- Covers an upward-looking code camera and its ring of lights against dust.
- It lies in a round plastic housing on a ledge with an inner radius of 84 mm, inside a wall 198.8 mm in diameter.
- Six bosses on a 184 mm circle take 2.9 mm tapping screws.
- The camera's lens is 29 mm below and must see a 60 mm label above without distortion.
- It is wiped by hand; allow a push of 50 N in the middle.
- Yearly need: 1,500.

The camera needs a clear, flat pane that survives wiping. Acrylic sheet is clearer than polycarbonate and scratches less, and a laser leaves its edge smooth, so a plain disc needs no further work.

At 196 mm across it drops into the housing with 1.4 mm to spare all round and still covers the ledge by 14 mm. A thickness of 3 mm is enough: 50 N from a fingertip bends it to about 11 MPa, against a strength near 70 MPa.

Acrylic cracks if screws pinch it sideways. The six holes are therefore 3.4 mm for 2.9 mm screws, which lets the disc expand, and over 4 mm of material remains between each hole and the edge.

CAD program (CadQuery, mm):

```python
"""Camera window."""

import cadquery as cq

WINDOW_R, WINDOW_T, WINDOW_SCREW_R = 98, 3, 92
CLEAR = {3: 3.4, 4: 4.5, 5: 5.5, 6: 6.6, 8: 9}

result = (
    cq.Workplane("XY")
    .circle(WINDOW_R)
    .polarArray(WINDOW_SCREW_R, 0, 360, 6)
    .circle(CLEAR[3] / 2)
    .extrude(WINDOW_T)
)
```
